- Connects two neighbouring AA cells in series at one end of a toy controller's battery bay, and presses on both.
- Datum: the line through two plastic studs, on the seat face above the bay. The studs are 1.5 mm across, 1.4 mm high and 14.8 mm apart.
- The cells' axes lie 8.9 mm below the seat face, one under each stud.
- The cells' end faces lie 3.8 to 4.4 mm inward of the stud line, for cells 50.5 to 49.2 mm long.
- Below each stud, a slot 4.6 mm wide opens the seat from 1.7 to 5.2 mm inward.
- A plastic rib stands 1.7 mm outward of the stud line; its top can be reshaped after assembly.
- Force on each cell: 1 to 4 N. Current: up to 3 A.
- 500,000 a year.

The part must be conductor and spring in one, so it is stamped from 0.25 mm spring steel strip and nickel plated against corrosion at the contact points.

A flat bar 3 mm wide joins the cells. Its 1.7 mm holes drop over the studs. The outer edge ends 0.2 mm short of the rib, whose top is then swaged over it.

A 4 mm leg drops through each slot. It bends down by 78.5 degrees and then by another 40 the same way, so a round nose meets the cell within about 0.3 mm of its axis and the tip leads a new cell in. These angles are those of the free leg. A first bend of 86 degrees, which the leg has when a cell of 50.3 mm presses it, would press a 50.5 mm cell with only 0.3 N and miss a 49.2 mm one by 0.55 mm. At 78.5 degrees the free nose stands about 1 mm further in, 4.87 mm from the stud line, and still passes the slot's inner end with 0.3 mm to spare.

Cells of 49.2 to 50.5 mm push the nose back by 0.44 to 1.09 mm. At about 3.2 N/mm I estimate 1.4 to 3.5 N over that range, to be tested. At 3.5 N the root carries 3.5 x 9.2 mm = 32 N mm over 0.042 mm³, about 770 MPa, which hardened strip takes.

A progressive die suits the volume, with a stud hole as its pilot.

The model, in OpenSCAD:

```openscad
// Bridge contact.
// A bar on two studs, with a sprung leg for each of two neighbouring cells, drawn free; cells of 49.2 to 50.5 push the noses back by 0.44 to 1.09.
// z = 0 is the seat face and y = 0 the bar's inner edge; the stud line lies at y = 1.5, and the cells lie toward -y.

$fn = 96;
eps = 0.01;

CELL_PITCH = 14.8;
CONTACT_T = 0.25;
CONTACT_R = 1.5;
CONTACT_BAR_W = 3;
CONTACT_LEG_W = 4;
CONTACT_ROOT = 0.1;
CONTACT_LEG = 7.6;
CONTACT_TIP = 3.2;
CONTACT_BENDS = [78.5, 40];  // the bends of a free leg
CONTACT_HOLE_D = 1.7;

legs = [-CELL_PITCH / 2, CELL_PITCH / 2];

// Headings are measured downward from +x.
function along(heading) = [cos(heading), -sin(heading)];
function normal(heading) = [sin(heading), cos(heading)];

// The strip's centre line, as [point, heading] pairs after the starting point.
function centre_line(at, heading, lengths, angles, i = 0) =
    let (end = at + lengths[i] * along(heading))
    i == len(angles) ? [[end, heading]] :
    let (
        radius = CONTACT_R + CONTACT_T / 2,
        centre = end - radius * normal(heading),
        steps = ceil($fn * angles[i] / 360),
        next = heading + angles[i]
    )
    concat(
        [for (k = [0 : steps])
            let (a = heading + angles[i] * k / steps)
            [centre + radius * normal(a), a]],
        centre_line(centre + radius * normal(next), next, lengths, angles, i + 1)
    );

// A strip of contact metal that runs along +x from start, in the xz plane; positive angles bend it down.
module bent_strip(start, lengths, angles, width) {
    at = [start, CONTACT_T / 2];
    line = concat([[at, 0]], centre_line(at, 0, lengths, angles));
    last = len(line) - 1;
    rotate([90, 0, 0])
        linear_extrude(width, center = true)
            polygon(concat(
                [for (p = line) p[0] + CONTACT_T / 2 * normal(p[1])],
                [for (i = [last : -1 : 0]) line[i][0] - CONTACT_T / 2 * normal(line[i][1])]
            ));
}

// The root reaches into the bar by eps.
module contact_leg() {
    rotate([0, 0, -90])
        bent_strip(-eps, [CONTACT_ROOT + eps, CONTACT_LEG, CONTACT_TIP], CONTACT_BENDS, CONTACT_LEG_W);
}

module bridge_contact() {
    linear_extrude(CONTACT_T)
        difference() {
            translate([legs[0] - CONTACT_LEG_W / 2, 0])
                square([CELL_PITCH + CONTACT_LEG_W, CONTACT_BAR_W]);
            for (x = legs)
                translate([x, CONTACT_BAR_W / 2])
                    circle(d = CONTACT_HOLE_D);
        }
    for (x = legs)
        translate([x, 0, 0])
            contact_leg();
}

bridge_contact();
```
